A switchgear lineup is shipped in two sections. This part is the earth conductor of the left one: it joins three frames, the load's earth cables and a surge suppressor. It carries current only in an earth fault, up to 65 kA until a breaker opens.

All positions are in mm to the right of the first frame bolt, on one level line:

- M10 threads in bare, upright steel faces at 0, 736 and 1904.
- A splice to the right section laps the front at that last bolt, with a second M10 at 1864.
- Three two-hole cable lugs, NEMA 14.3 holes at 44.45, lie along the line, centred at 1154, 1404 and 1654.
- The suppressor's lead has an M6 screw at 1784.

The conductor passes sheet partitions through windows 70 high that leave 25 in front of the steel faces. It must end before the shipping split at 1932. Dry indoor air, 0 to 40 °C. Forty lineups a year need one each.

A straight run with everything on one line needs no more than a flat bar: copper 60 x 10 mm, sawn to 1948 mm and drilled. Copper takes the fault with little heating. At 65,000 / 600 = 108 A/mm² it warms by about 2.1 x 10⁻⁸ x (108 x 10⁶)² / (3.45 x 10⁶) = 71 K in the first second, with the resistivity taken at 75 °C, midway in a rise from 40 °C.

The 60 mm height leaves 5 mm above and below in the partitions' windows. At 10 mm thick, with a splice of the same thickness on top, it still fits the 25 mm depth.

The bar runs 22 mm past its end bolts and so stops 6 mm short of the shipping split. Four 14 mm holes take the M10 bolts. The last two are 40 mm apart, and keep the splice pressed flat and unable to turn. Threads in three welded frames can easily stand 1 to 2 mm out over 1904 mm, and the usual 11 mm holes would give the bolts only 0.5 mm each way. At 14 mm they have 2 mm each way, and the bolts' 23 mm washers, or the splice, still cover the holes.

The six lug holes are reamed to 14.3 mm. The suppressor's M6 thread is cut in the bar itself, so its screw needs no nut behind. Nickel plating at the lap and under the lugs keeps those contacts from tarnishing.

The model, in build123d:

```python
"""Left earth bar.

x runs from the left end of the lineup, so the first frame bolt is at x = 582. y = 0 is the face against the steel, z = 0 the line of the bolts.
"""

from build123d import *

CONTROL_W, SWITCH_W, BREAKER_W = 610, 736, 1168
SWITCH_X = CONTROL_W
TWIN_W = CONTROL_W + SWITCH_W  # these two bays share a base
BREAKER_XS = [TWIN_W + k * BREAKER_W for k in range(3)]
LOAD_X, SOURCE_1_X, SOURCE_2_X = BREAKER_XS
LINEUP_W = TWIN_W + 3 * BREAKER_W
FLANGE_HOLE_X = 28
BREAKER_X = 640
POLE_PITCH = 250
POLES = (-POLE_PITCH, 0, POLE_PITCH)
SPLIT_X = SOURCE_1_X
LUG_HOLE = 14.3
LUG_PITCH = 44.45
EARTH_W = 60
EARTH_T = 10
EARTH_END = 22
EARTH_HOLE = 14  # gives the M10 bolts 2 each way, for the errors of the welded frames
EARTH_LEFT_XS = tuple(x - FLANGE_HOLE_X for x in (SWITCH_X, LOAD_X, SPLIT_X))
EARTH_RIGHT_XS = (SPLIT_X + FLANGE_HOLE_X, SOURCE_2_X + FLANGE_HOLE_X, LINEUP_W - FLANGE_HOLE_X)
EARTH_LAP_XS = (EARTH_LEFT_XS[-1] - 40, EARTH_RIGHT_XS[0] + 40)  # the second bolt in each lap of the splice
SUPPRESSOR_EARTH_X = 1020
CUT = Mode.SUBTRACT


def plane_at(axis, at):
    return {"x": Plane.YZ.offset(at), "y": Plane.XZ.offset(-at), "z": Plane.XY.offset(at)}[axis]


def pull(sketch, axis, start, end, mode):
    extrude(sketch, amount=end - start, dir=tuple(float(axis == a) for a in "xyz"), mode=mode)


def bosses(axis, start, end, d, at=((0, 0),), mode=Mode.ADD):
    with BuildSketch(plane_at(axis, start)) as sketch:
        with Locations(*at):
            Circle(d / 2)
    pull(sketch.sketch, axis, start, end, mode)


def holes(axis, start, end, d, at=((0, 0),)):
    bosses(axis, start, end, d, at, CUT)


def block(xs, ys, zs, mode=Mode.ADD):
    with Locations((sum(xs) / 2, sum(ys) / 2, sum(zs) / 2)):
        Box(abs(xs[1] - xs[0]), abs(ys[1] - ys[0]), abs(zs[1] - zs[0]), mode=mode)


def about(size, middle=0):
    return middle - size / 2, middle + size / 2


def pole_x(bay_x, phase):
    return bay_x + BREAKER_X + POLES[phase]


bolt_xs = sorted(EARTH_LEFT_XS + EARTH_LAP_XS[:1])

with BuildPart() as bar:
    block((bolt_xs[0] - EARTH_END, bolt_xs[-1] + EARTH_END), (-EARTH_T, 0), about(EARTH_W))
    holes("y", -EARTH_T, 0, EARTH_HOLE, [(x, 0) for x in bolt_xs])
    lugs = [(x, 0) for bay in BREAKER_XS for phase in range(3) for x in about(LUG_PITCH, pole_x(bay, phase)) if bolt_xs[0] < x < bolt_xs[-1]]
    if lugs:
        holes("y", -EARTH_T, 0, LUG_HOLE, lugs)
        holes("y", -EARTH_T, 0, 6, [(bay + SUPPRESSOR_EARTH_X, 0) for bay in BREAKER_XS])

result = bar.part
```
